This bracket holds the left driven leg of a field robot under its roof. Take as datum the leg's outer rear edge, at the underside of the 8 mm aluminium roof plate that your part is welded to.

The leg is a tube, 50 mm across the robot and 70 along it, with 5 mm corner radii. Two M8 bolts run fore and aft through it, 25 mm inward of the datum and 180 and 355 mm down. Two more run across, 18 mm ahead and 60 and 330 mm down. A 4 mm diagonal brace, 84 to 88 mm ahead, will be welded to your part between 250 and 325 mm down.

The wheel runs 93 mm outboard of the datum, on ground 1,197 mm below it. It brings 860 N upward, 430 N sideways and 340 N along the robot. Mud and rain; 30 a year; keep it light.

The leg needs support in two directions, so I wrap its rear outer corner with one folded sheet: a wing behind it and a cheek outside it. Each carries its load in its own plane. The inside bend radius is 5 mm, to match the tube's corner.

At the lower bolt the side load and the wheel's offset make 463 N·m. Over the 175 mm between the wing's bolts that is 2.6 kN, and with the side load 3.1 kN on the lower bolt. In 4 mm sheet an M8 bears with 96 MPa, about half the yield of 5052-H32, which also folds and welds well.

Both flanges are 385 mm deep, wide at the roof plate and narrow at the foot, as the moment falls. Windows take out weight and leave a rung and a slanting strut in the wing. The cheek's window starts 95 mm ahead, so the brace lands on solid sheet.

Laser cutting and one fold need no tooling. Powder coat follows welding.

CAD program (OpenSCAD, mm):

```openscad
// Drive bracket left. One fold: the wing stands across the robot behind the leg, the cheek along it outside the leg. Drawn for the right side, then mirrored to the left.

$fn = 96;
eps = 0.01;

CLEAR = 9;  // ISO 273 medium clearance hole for M8
BRACKET_T = 4;
BRACKET_R = 5;
BRACKET_H = 385;
WINDOW_R = 6;
WING = [[BRACKET_R, 0], [195, 0], [222, 100], [62, BRACKET_H], [BRACKET_R, BRACKET_H]];
WING_WINDOWS = [[[52, 15], [160, 15], [178, 82], [52, 82]], [[52, 106], [180, 106], [52, 334]]];
CHEEK = [[BRACKET_R, 0], [235, 0], [118, BRACKET_H], [BRACKET_R, BRACKET_H]];
CHEEK_WINDOW = [[95, 20], [192, 20], [95, 320]];
LEG_W = 50;
LEG_BOLT_HS = [180, 355];  // through the wing
LEG_CHEEK_F = 18;
LEG_CHEEK_HS = [60, 330];  // through the cheek, which takes the wheel's pull in its own plane

// A polygon with all its corners rounded.
module outline(corners, radius) {
    offset(r = radius) offset(delta = -radius) polygon(corners);
}

module circles(d, centres) {
    for (c = centres) translate(c) circle(d = d);
}

module wing() {
    linear_extrude(BRACKET_T) difference() {
        polygon(WING);
        for (window = WING_WINDOWS) outline(window, WINDOW_R);
        circles(CLEAR, [for (h = LEG_BOLT_HS) [LEG_W / 2, h]]);
    }
}

module cheek() {
    linear_extrude(BRACKET_T) difference() {
        polygon(CHEEK);
        outline(CHEEK_WINDOW, WINDOW_R);
        circles(CLEAR, [for (h = LEG_CHEEK_HS) [LEG_CHEEK_F, h]]);
    }
}

// A quarter ring, its ends reaching eps into the wing and the cheek.
module fold() {
    outer = BRACKET_R + BRACKET_T;
    step = 360 / $fn;
    linear_extrude(BRACKET_H) polygon(concat(
        [[-eps, -outer]],
        [for (a = [-90 : step : 0]) outer * [cos(a), sin(a)]],
        [[outer, eps], [BRACKET_R, eps]],
        [for (a = [0 : -step : -90]) BRACKET_R * [cos(a), sin(a)]],
        [[-eps, -BRACKET_R]]
    ));
}

mirror([1, 0, 0]) union() {
    rotate([90, 180, 0]) wing();
    rotate([-90, 0, 90]) translate([0, 0, -BRACKET_T]) cheek();
    translate([-BRACKET_R, BRACKET_R, -BRACKET_H]) fold();
}
```
